- Closes one long side of a water box and holds eight jet nozzles square to it.
- Datum: the middle of the box's face, 344 mm along x and 84 along y.
- Box: acetal, with M5 threads at x ±60 and ±160, y ±30. A gasket lies between, with an opening of 300 x 40 mm.
- Nozzles: on the x axis at 36 mm pitch, the outer ones at ±126. Each has a 30 mm flange, then a neck 14 mm across and 2.6 long with an O-ring 14 x 2, then a thread M16 x 1, 5.4 long.
- All jets must be parallel, as they meet those of an opposite head.
- Nozzles are changed by hand from outside.
- Pressure: 2 bar in the leak test.
- Always wet.
- 12 a year.

The jets are as parallel as the face their flanges sit on, so that face must stay flat and the threads must last. Aluminium 6061 is about 25 times as stiff as the box's acetal. It is milled from flat bar and black anodised against the water. The threads are anodised too, as they lie on the wet side of the O-rings. A coat of 10 µm narrows them by about 0.02 mm, so they are gauged after it.

The plate is 344 x 84 x 8 mm, the size of the box's face. Of the 8 mm, 2.6 form a seal seat and 5.4 take the whole nozzle thread. The seat is 17.25 mm across. It leaves 1.63 mm round the neck, squeezes the 2 mm O-ring by 19%, and has a lead-in so that the ring isn't cut.

At 2 bar the gasket's opening carries 0.2 x 300 x 40 = 2,400 N, or 300 N on each of eight M5 screws. Between the seats, where only half the metal is left, the plate bends at about 14 MPa. The 5.5 mm screw holes lie clear of the flanges.

The part in CadQuery (millimetres):

```python
"""Nozzle plate."""

import cadquery as cq

SIDES = (-1, 1)
CLEAR = {3: 3.4, 4: 4.5, 5: 5.5, 6: 6.6, 8: 9, 10: 11}  # ISO 273 clearance holes
LEAD_IN = 0.5
JETS = 8
JET_PITCH = 36
JET_XS = [JET_PITCH * (k - (JETS - 1) / 2) for k in range(JETS)]
NOZZLE_THREAD = (16, 8)
NOZZLE_NECK = (14, 2.6)
NOZZLE_SEAL = 17.25
WATER_L = 344
WATER_W = 84
NOZZLE_PLATE_T = 8
WATER_SCREWS = [(x, s * 30) for x in (-160, -60, 60, 160) for s in SIDES]


def make_nozzle_plate():
    """z = 0 is the outer face, where the nozzles' flanges sit; the gasket and the box lie beyond z = 8."""
    return (
        cq.Workplane("XY")
        .box(WATER_L, WATER_W, NOZZLE_PLATE_T, centered=(True, True, False))
        .faces("<Z")
        .workplane(origin=(0, 0, 0))
        .pushPoints([(x, 0) for x in JET_XS])
        .cboreHole(NOZZLE_THREAD[0], NOZZLE_SEAL, NOZZLE_NECK[1])
        # Bores with a lead-in.
        .faces("<Z")
        .edges(cq.selectors.RadiusNthSelector(-1))
        .chamfer(LEAD_IN)
        .faces("<Z")
        .workplane(origin=(0, 0, 0))
        .pushPoints(WATER_SCREWS)
        .hole(CLEAR[5])
    )


result = make_nozzle_plate()
```
